Front panel for a palm-sized box with a hinged lid. It closes the front, locks into both side walls and the floor, and carries the lid's front edge when shut.

Heights are from the table, widths from the panel's middle.

- Side walls: 3.6 mm thick, inner faces at ±28.9. Each has four notches open to the front, 4 mm high, starting at heights 4, 12, 20 and 28.
- Floor: 3.6 mm thick, lying at height 0. Four tabs, 9.5 wide at a pitch of 13.5, reach 3.6 mm forwards, centred on the panel.
- Lid: its underside is at 34.5 when shut.

It feels only the lid's weight and the grip of a hand. Colour and pattern change every few hundred boxes, out of 50,000 a year. Indoor use.

Because the decoration changes every few hundred pieces, the panel is cut by laser from plywood sheets that are already painted; a new pattern needs no tool. A thickness of 3.6 mm matches the length of the floor's tabs, so their ends finish flush with the front.

The body is 57.8 wide, to fit between the sides, and 34.5 high, so that the lid lies on its top edge. Four fingers at each end, 4 mm high, fit the side walls' notches and bring the width to 65, flush with the sides. Along the bottom, four slots of 9.5 x 3.6 take the floor's tabs. The joints locate the panel in both directions, so glue alone holds it and no screws show on the front.

The model, in OpenSCAD:

```openscad
// Front wall.

$fn = 96;

WIDTH = 65;
HEIGHT = 38.5;
PLY = 3.6;
FINGER = 4;  // the sides' fingers are square, so they stand a little proud
FINGERS = 4;
TAB = 9.5;
TAB_PITCH = 13.5;
FRONT_TABS = 4;
INNER_W = WIDTH - 2 * PLY;
FRONT_H = HEIGHT - FINGER;
height = FRONT_H;
eps = 0.01;

module fingers() {
    for (i = [0 : FINGERS - 1])
        translate([-WIDTH / 2, (2 * i + 1) * FINGER])
            square([WIDTH, FINGER]);
}

module notches() {
    for (i = [0 : FRONT_TABS - 1])
        translate([(i - (FRONT_TABS - 1) / 2) * TAB_PITCH - TAB / 2, -eps])
            square([TAB, PLY + eps]);
}

module wall() {
    linear_extrude(PLY)
        difference() {
            union() {
                translate([-INNER_W / 2, 0])
                    square([INNER_W, height]);
                fingers();
            }
            notches();
        }
}

wall();
```
